Rear floor of a moving two-seat cockpit. Millimetres from deck centre, x right, y forward.

It covers x ±875, y -900 to 152, on tubes at x ±240, ±580, ±853 and y -872, 128. The underside is closed later; the top stays flush.

M5 threads in the tubes: x 0, ±300, ±720 at y -872, 128; ±853, -592.

Screws from fittings:
- M8, hoop feet: 80 squares round ±790, y -725 and 85
- M8, seats: x 355, 479, y -630, -180; x -355, -479, y -575, -125
- M6, controls: 77, y -558, -482; x 337, 413, y -150
- M5: x 607.5, 716.5, y -640, -400; x 69, 149, y -694, -411; ±136, 80; 570, y -845, -515

Openings: 110 at 417, -25; 40 at 138, -785; 662, -420; 417, -300; -417, -245.

Each seat brings 1.7 kN: right on two 480 rails, left on four feet. Five yearly.

Forty screws from fittings go into this floor and no nut can be held below, so the plate itself must hold threads. At 8 mm, 6061-T6 gives the M8 screws a full diameter of thread. The plate weighs about 40 kg; steel of that thickness would weigh almost three times as much, all of it moving.

The seats stand between tubes 340 mm apart. Half the right seat's load, 850 N, acts 115 mm from a tube on a strip 480 mm wide: 98 N m / 5,120 mm³ = 19 MPa, with about 0.8 mm of sag. The left seat's feet press more locally, but with only 425 N each.

The outline and openings are laser-cut in one piece. Threads are then drilled and tapped, and the twelve M5 holes over the tubes are countersunk to 11.2 mm so that no head stands up underfoot. Powder coating finishes it.

The part in FreeCAD (millimetres):

```python
"""Main floor."""

import FreeCAD as App
import Part
from FreeCAD import Vector

DECK_W = 1750
DECK_Y0 = -900
STEP_Y = 152
FLOOR_T = 8
SKIN_T = 2
TUBE = 40
SIDE_X = DECK_W / 2 - SKIN_T - TUBE / 2
REAR_Y = DECK_Y0 + 28
MID_Y = STEP_Y - 24
MAIN_Y = (REAR_Y + MID_Y) / 2
CROSS_SCREWS = (-720, -300, 0, 300, 720)
SIDE_TOP_SCREWS = (-220, 220)
HOOP_X = 790
HOOP_Y = -725
FRONT_HOOP_Y = 85
HOOP_FOOT_PITCH = 80
SPEAKER_SIZE, SPEAKER_AT = (254, 230, 240), (0, 80)
SEAT_X, SEAT_Y, LEFT_SEAT_Y = 417, -600, -545
SEAT_LEG_X = 84
TRACK_Y = 195
TRACK_SCREW_X = -22
TRACK_SCREWS = (-225, 225)
BUCKLE_LEAD_Y = 300
PEDESTAL_X = 662
PEDESTAL_Y0 = -700
PEDESTAL_L = 360
PEDESTAL_W = 137
PEDESTAL_Y = PEDESTAL_Y0 + PEDESTAL_L / 2
WALL_SCREWS = (-120, 120)
WALL_FOOT_X = -14
HOUSING_X = 109
HOUSING_Y0 = -680
HOUSING_Y1 = -425
HOUSING_SCREWS = [(HOUSING_X + x, y) for x in (-40, 40) for y in (HOUSING_Y0 - 14, HOUSING_Y1 + 14)]
OUTPUT_L = 15
BRACKET_SCREWS = [(x, -35) for x in (-38, 38)]
COLLECTIVE_AT = (112, -520, 70)
CYCLIC_AT = (SEAT_X, -25, -118)
GIMBAL_X = 42
GIMBAL_Y = 75
STICK_HOLE = 110
TIE_DOWN_AT = (570, -680)
TIE_DOWN_SCREWS = [(0, -165), (0, 165)]
GROMMET_HOLE = 40
FLOOR_CABLE_HOLES = [(138, -785), (PEDESTAL_X, -420)]
SINK_D = 11.2  # head of ISO 10642 M5
CLEAR = {3: 3.4, 4: 4.5, 5: 5.5, 6: 6.6, 8: 9, 10: 11, 12: 13.5, 16: 17.5}


def square(pitch, at=(0, 0)):
    return [(at[0] + x * pitch / 2, at[1] + y * pitch / 2) for x in (-1, 1) for y in (-1, 1)]


def shifted(points, by):
    return [(x + by[0], y + by[1]) for x, y in points]


def holes(part, places, d, depth):
    return part.cut([Part.makeCylinder(d / 2, depth, Vector(x, y, -depth)) for x, y in places])


def countersunk(part, places, depth):
    part = holes(part, places, CLEAR[5], depth)
    sink = (SINK_D - CLEAR[5]) / 2
    return part.cut([Part.makeCone(CLEAR[5] / 2, SINK_D / 2, sink, Vector(x, y, -sink)) for x, y in places])


def ears(size):
    """Where the screws of a flanged unit stand: one in each ear, or two if the unit is deep."""
    rows = (0,) if size[1] < 400 else (40 - size[1] / 2, size[1] / 2 - 40)
    return [(side * (size[0] / 2 + 9), y) for side in (-1, 1) for y in rows]


SEATS = [(-SEAT_X, LEFT_SEAT_Y), (SEAT_X, SEAT_Y)]
ROLL_AXIS = (CYCLIC_AT[0] - GIMBAL_X, CYCLIC_AT[1] - GIMBAL_Y - OUTPUT_L)
HOOP_FEET = [(side * HOOP_X, y) for y in (HOOP_Y, FRONT_HOOP_Y) for side in (-1, 1)]

FLOOR_SCREWS = [(x, y) for x in CROSS_SCREWS for y in (REAR_Y, MID_Y)] + [(side * SIDE_X, MAIN_Y + y) for side in (-1, 1) for y in SIDE_TOP_SCREWS[:1]]
HOOP_SCREWS = [p for at in HOOP_FEET for p in square(HOOP_FOOT_PITCH, at)]
TRACK_HOLES = [(side * (SEAT_LEG_X + TRACK_SCREW_X), TRACK_Y + y) for side in (-1, 1) for y in TRACK_SCREWS]
SEAT_SCREWS = [shifted(TRACK_HOLES, seat) for seat in SEATS]
BUCKLE_HOLES = shifted(SEATS, (0, BUCKLE_LEAD_Y))
PEDESTAL_SCREWS = [(PEDESTAL_X + side * (PEDESTAL_W / 2 + WALL_FOOT_X), PEDESTAL_Y + y) for side in (-1, 1) for y in WALL_SCREWS]
BRACKET_BOLTS = [(COLLECTIVE_AT[0] + z, COLLECTIVE_AT[1] + x) for x, z in BRACKET_SCREWS] + shifted(BRACKET_SCREWS, ROLL_AXIS)
SPEAKER_SCREWS = shifted(ears(SPEAKER_SIZE), SPEAKER_AT)


def make_main_floor():
    part = Part.makeBox(DECK_W, STEP_Y - DECK_Y0, FLOOR_T, Vector(-DECK_W / 2, DECK_Y0, -FLOOR_T))
    part = part.makeFillet(3, [e for e in part.Edges if e.BoundBox.ZLength > FLOOR_T / 2])
    part = countersunk(part, FLOOR_SCREWS, FLOOR_T)
    part = holes(part, HOOP_SCREWS + SEAT_SCREWS[0] + SEAT_SCREWS[1], 8, FLOOR_T)
    part = holes(part, PEDESTAL_SCREWS + HOUSING_SCREWS + SPEAKER_SCREWS + shifted(TIE_DOWN_SCREWS, TIE_DOWN_AT), 5, FLOOR_T)
    part = holes(part, BRACKET_BOLTS, 6, FLOOR_T)
    part = holes(part, [CYCLIC_AT[:2]], STICK_HOLE, FLOOR_T)
    part = holes(part, FLOOR_CABLE_HOLES + BUCKLE_HOLES, GROMMET_HOLE, FLOOR_T)
    return part


result = make_main_floor()
Part.show(result)
```
